Design the grip by which a user raises and lowers the column of a laboratory stand. One hand both lifts and works a release lever under the grip.

Take the datum on the column's flat front, 82 mm wide between its cut corners, at the grip's centre line. Behind the 2.5 mm column wall are four M4 threads, 19 mm either side of centre, 24 mm below and 50 mm above it.

The lever is a 4 mm thick blade on the centre plane. It comes out of the column between 8 mm below and 7 mm above the datum and reaches 95 mm forward, where it lies 8 to 22 mm below. Squeezed, it rises 3 mm at the column and 10 mm at its end. A finger must reach its lower edge. With the column fully lowered, the top of the stand's base lies 37 mm below the datum, under the whole grip, and a finger must not be crushed there.

The hand pulls up or pushes down with 50 N, 108 mm out. The grip is wiped with ethanol. Quantity: 1,500 a year.

The lever needs room inside the grip, so the grip is a hollow moulding, open at the column. Glass-filled nylon stands the ethanol, and the quantity pays for a mould.

The grip is 118 mm long with 3 mm walls. It tapers from 37 to 28 mm in height, so it releases along its length. It is wider below than above, with rounded corners for the palm. A blade on the core leaves the lever's slot in the underside: 7 mm wide at the column and about 5.2 mm at its far end, which still clears the 4 mm lever by 0.6 mm a side. The slot stops 101 mm out, and the end stays closed.

A plate 48 mm wide, 96 mm high and 4 mm thick spreads the load over four countersunk M4 screws. At the root, 50 N x 104 mm = 5.2 N m gives about 2 MPa, so stiffness and moulding set the wall, not strength.

With the column down, a finger has only 37 - 22 = 15 mm between the resting lever and the base, 37 - 15 = 22 mm under the grip at the column, and 37 - 33 = 4 mm under the plate's lower edge. It needs 25 mm so as not to be crushed, so the grip as drawn is 10 mm short under the lever, 3 mm short under its own underside and 21 mm short under the plate. Before it is made, the column's lower stop must be raised by 22 mm, which is five 4.4 mm steps of the column's lock. The stand's head can be set as much lower on its post.

CAD program (CadQuery, mm):

```python
"""Handle. The origin is the datum on the column's front; z runs forward and y up.

HANDLE_Z and the heights in HANDLE_SCREWS count from the bench, with the column down.
"""

import cadquery as cq

DRAFT = 1
WALL = 3  # mouldings
SIDES = (-1, 1)
TRIGGER_T = 4
HANDLE_Z, HANDLE_L, HANDLE_PLATE = 62, 118, 4
HANDLE_SCREWS = [(a * 19, z) for a in SIDES for z in (38, 112)]

GRIP = [(3, 17, 22, 15), (HANDLE_L, 14, 15, 13)]  # z, half width, above and below the middle


def grip_section(inset, z, w, up, down):
    bottom, top = w + 2 - 1.3 * inset, w - 5 - 0.7 * inset
    points = [(bottom, inset - down), (top, up - inset), (-top, up - inset), (-bottom, inset - down)]
    section = cq.Sketch().polygon(points + points[:1]).vertices().fillet(8 - inset).reset()
    return section.moved(cq.Location(cq.Vector(0, 0, z)))


def grip(inset):
    (z0, *root), (z1, *tip) = GRIP
    return (
        cq.Workplane("XY")
        .placeSketch(
            grip_section(inset, -1 if inset else z0, *root),
            grip_section(inset, z1 - inset, *tip),
        )
        .loft(ruled=True)
    )


trigger_slot = (
    cq.Workplane("XY", origin=(0, 0, -1))
    .center(0, -14)
    .rect(TRIGGER_T + 3, 20)
    .extrude(102, taper=DRAFT / 2)
)

plate = (
    cq.Workplane("XY")
    .moveTo(24, -30)
    .lineTo(24, 57)
    .threePointArc((0, 63), (-24, 57))
    .lineTo(-24, -30)
    .threePointArc((0, -33), (24, -30))
    .close()
    .extrude(HANDLE_PLATE, taper=2 * DRAFT)
)

handle = (
    plate
    .union(grip(0).faces(">Z").edges().fillet(3))
    .cut(grip(WALL))
    .cut(trigger_slot)
)

result = (
    handle
    .copyWorkplane(cq.Workplane("XY", origin=(0, 0, HANDLE_PLATE)))
    .pushPoints([(x, z - HANDLE_Z) for x, z in HANDLE_SCREWS])
    .cskHole(4.5, 9, 90, depth=HANDLE_PLATE + 1)
)
```
